A small cover for the charging socket on a pool robot's stern, to keep grit and scale off the contacts. The socket is watertight by itself.

Datum: the panel's surface at the socket's axis, z outward. The socket's round flange is 13.8 mm across up to z = 1.5, then narrows to 12.8 mm at z = 2. Its mouth is a 6.3 mm bore, in which a contact pin 2.4 mm across stands up to z = 0.8 mm. A push button's edge lies 21 mm from the axis on one side. The panel is a flat sunk in the stern: 15 mm below the axis it ends at a slope that leans 35° outward and is about 3.5 mm high; above, it runs out flush about 22 mm from the axis.

Owners take the cover off with wet fingers, perhaps once a week, and push it back without looking. It sees sun and chlorinated water. One per machine, 20,000 a year.

Grip without a fastener is the point here, so the cap is a pressed silicone cup that stretches over the flange. Its inside is 13.5 mm against the flange's 13.8 mm, a light stretch that wet fingers can overcome. The wall is 1.75 mm thick and the top 2 mm.

Inside, a short plug of 6.2 mm tapers into the 6.3 mm mouth. It covers the contacts a second time.

Two tabs, opposite each other and each 8 mm wide, reach 15 mm from the axis and start 1.5 mm above the panel, for a fingertip to get under one of them. A single tab fails where it points down: its tip stops 1 mm short of the slope and its top, at 3 mm, lies below the slope's rim, so no fingertip gets in. Half a turn round, with its tab up, the cap can be pulled, for there the flat runs on about 7 mm past the tip. But nothing keys it and owners push it back without looking, so a single tab can land at the slope, and the cap then has to be turned by its rim before it is pulled. With two, however the cap goes on, one points level or upward, clear of the slope below; a tab that points level at the button stops 6 mm short of its edge. The tool parts through the tabs, which leaves the sealing surfaces free of flash.

The model, in build123d:

```python
"""Socket cap. The panel is the plane z = 0; z, called UP here, points out of it, and y runs along the tabs."""

import math
from build123d import *

PORT = (1, 0, 0)
AFT = (0, 1, 0)
UP = (0, 0, 1)
DOWN = (0, 0, -1)


def tan(degrees):
    return math.tan(math.radians(degrees))


def post(at, way, length, d, draft=0.6):
    """A round post or hole, d across where it starts, that narrows by its draft."""
    plane = Plane(at, z_dir=way)
    return Solid.make_cone(d / 2, d / 2 - length * tan(draft), length, plane) if draft else Solid.make_cylinder(d / 2, length, plane)


def block(at, way, length, wide, high, radius=0, draft=1):
    """A block that narrows by its draft. Wide lies along x (along y if the block runs along x); radius is one for all corners, or one for each end of high."""
    plane = Plane(at, x_dir=AFT if way[0] else PORT, z_dir=way)
    if draft < 0:
        grow = -length * tan(draft)
        radius = tuple(r + grow for r in radius)[::-1] if isinstance(radius, tuple) else radius and radius + grow
        return block(Vector(at) + Vector(way) * length, tuple(-w for w in way), length, wide + 2 * grow, high + 2 * grow, radius, -draft)
    with BuildPart() as solid:
        with BuildSketch(plane) as outline:
            Rectangle(wide, high)
            for end, r in zip((0, -1), radius if isinstance(radius, tuple) else (radius, radius)):
                if r:
                    fillet(outline.vertices().group_by(Axis.Y)[end], r)
        extrude(amount=length, taper=draft)
    return solid.part.solid()


def turned(profile, axis=Axis.Z):
    """A solid of revolution from points (radius, along the axis)."""
    across = Vector(AFT if axis.direction.X else PORT)
    return Solid.revolve(Face(Wire.make_polygon([axis.position + across * r + axis.direction * h for r, h in profile])), 360, axis)


with BuildPart() as cap:
    add(turned([(0, 2), (6.75, 2), (6.75, 0), (8.5, 0), (8.5, 3), (7.5, 4), (0, 4)]))
    add(post((0, 0, 2), DOWN, 1, 6.2, 5))
    add([block((0, s * 11, 1.5), UP, 1.5, 8, 8, 2, 0) for s in (1, -1)])  # two tabs, so that one is always clear of the slope below

result = cap.part
```
